A toothed drive belt, 15 mm wide, ends in a clamp under a slide's carriage, and this upper jaw must press on its back and take the screws that pull the closed clamp inwards against 366 N. From the tunnel's roof and the carriage wall that holds the tension screws, in mid-setting, the belt's back lies 8.7 mm deep in a cradle 16.4 mm wide that runs from 23 mm inboard to 8 mm outboard; the clamp has seats 3 mm deep and 10.4 mm long, centred 9 mm inboard, with M3 threads 10.5 mm either side of the middle. Two M3 tension screws run 2.7 mm above the roof, 4.5 mm either side, in a bay 16 mm wide and 5.8 mm high; the setting moves 1.5 mm each way, the carriage ends at 9.5 mm, and beyond it only a window 22 mm wide, from 6 to 13 mm deep, stays free if an overrun crushes the end stops, with 4,000 blocks needed a year.

Seen from above the block is a cross, a 16 mm wide body with two ears, so it is sliced from a cross-shaped extrusion in 6061-T6. Sole and ear seats are milled in one set-up, because their distance sets the grip: the sole lies 8.77 mm deep and squeezes the belt by 0.1 mm when the ears seat.

A lug 15 mm wide and 2.5 mm thick rises 5.5 mm into the bay for the tension screws. Their pull acts 2.9 mm above its root: 366 × 2.9 / 15.6 mm³ = 68 MPa.

The front steps down twice. The upper step ends at 8 mm, so it never leaves the carriage even at the outer setting. Only the low nose, from 7 to 8.8 mm deep, can stand out, by 2.5 mm, and in an overrun it enters the window.

The ears are 2.8 mm thick, with countersinks for M3 heads that must stay below the roof. They are the weak spot if the belt is thick and keeps them off their seats.

The part in build123d (millimetres):

```python
"""Tension block. The upper jaw: its ears are screwed down into the clamp's notches, and its lug takes the tension screws."""

import math
from build123d import *

CLEARANCE = {3: 3.4, 4: 4.5}
SINK_D = {3: 6.72, 4: 8.96}  # ISO 10642
DIE_RADIUS = 0.4  # least corner of an extrusion
BELT_PITCH = 3
BELT_T = 2.4
TOOTH_H = 1.15
CORD_LIFT = 0.38
TEETH = 24
LEAD = TEETH * BELT_PITCH
PULLEY_R = LEAD / math.tau - CORD_LIFT
BELT_BACK_R = PULLEY_R + BELT_T - TOOTH_H
AXIS_Z = 29
CAR_TOP = 57.5
ROOF = 7.5
CLAMP_FROM = -23
ROOF_Z = CAR_TOP - ROOF
BELT_SQUEEZE = 0.1  # once the block's ears are seated
SOLE_DEEP = ROOF_Z - AXIS_Z - BELT_BACK_R + BELT_SQUEEZE
BLOCK_W, BROW_X, BROW_DEEP, NOSE_X, NOSE_DEEP = 16, 8, 4.5, 10.5, 7  # only the nose can stand out of the carriage, and it enters the belt window
BLOCK_GAP = 0.2  # under the roof
EAR_X = -9
EAR_L = 10
EAR_SPAN = 30
EAR_DEEP = 3
JAW_Y = 10.5
LUG_X, LUG_T, LUG_W, LUG_H = 2.5, 2.5, 15, 5.5
TENSION_Y, TENSION_DEEP = 4.5, 4.8
SIDES = (-1, 1)
LUG_HOLES = [(s * TENSION_Y, ROOF - TENSION_DEEP) for s in SIDES]
JAW_SCREWS = [(EAR_X, s * JAW_Y) for s in SIDES]
ON_BASE = (Align.CENTER, Align.CENTER, Align.MIN)
HANGING = (Align.CENTER, Align.CENTER, Align.MAX)


def block_section():
    with BuildSketch() as section:
        with Locations((CLAMP_FROM, 0)):
            Rectangle(NOSE_X - CLAMP_FROM, BLOCK_W, align=(Align.MIN, Align.CENTER))
        with Locations((EAR_X, 0)):
            Rectangle(EAR_L, EAR_SPAN)
        fillet(section.vertices(), DIE_RADIUS)
    return section.sketch


section = block_section()
lug_face = LUG_X + LUG_T
with BuildPart() as block:
    with BuildSketch(Plane.XZ):
        Polygon((CLAMP_FROM, -SOLE_DEEP), (NOSE_X, -SOLE_DEEP), (NOSE_X, -NOSE_DEEP), (BROW_X, -NOSE_DEEP), (BROW_X, -BROW_DEEP),
                (lug_face, -BROW_DEEP), (lug_face, LUG_H), (LUG_X, LUG_H), (LUG_X, -BLOCK_GAP), (CLAMP_FROM, -BLOCK_GAP), align=None)
    extrude(amount=EAR_SPAN, both=True)
    extrude(section, 2 * SOLE_DEEP, both=True, mode=Mode.INTERSECT)
    for width, level, align in ((BLOCK_W, -EAR_DEEP, HANGING), (LUG_W, -BLOCK_GAP, ON_BASE)):
        with Locations((EAR_X, 0, level)), GridLocations(0, 2 * width, 1, 2):
            Box(2 * EAR_SPAN, width, SOLE_DEEP, align=align, mode=Mode.SUBTRACT)
    with Locations((0, 0, -BLOCK_GAP)), Locations(JAW_SCREWS):
        CounterSinkHole(CLEARANCE[3] / 2, SINK_D[3] / 2, EAR_DEEP, 90)
    with Locations(Plane.YZ.offset(lug_face)), Locations(LUG_HOLES):
        Hole(CLEARANCE[3] / 2, LUG_T)

result = block.part
```
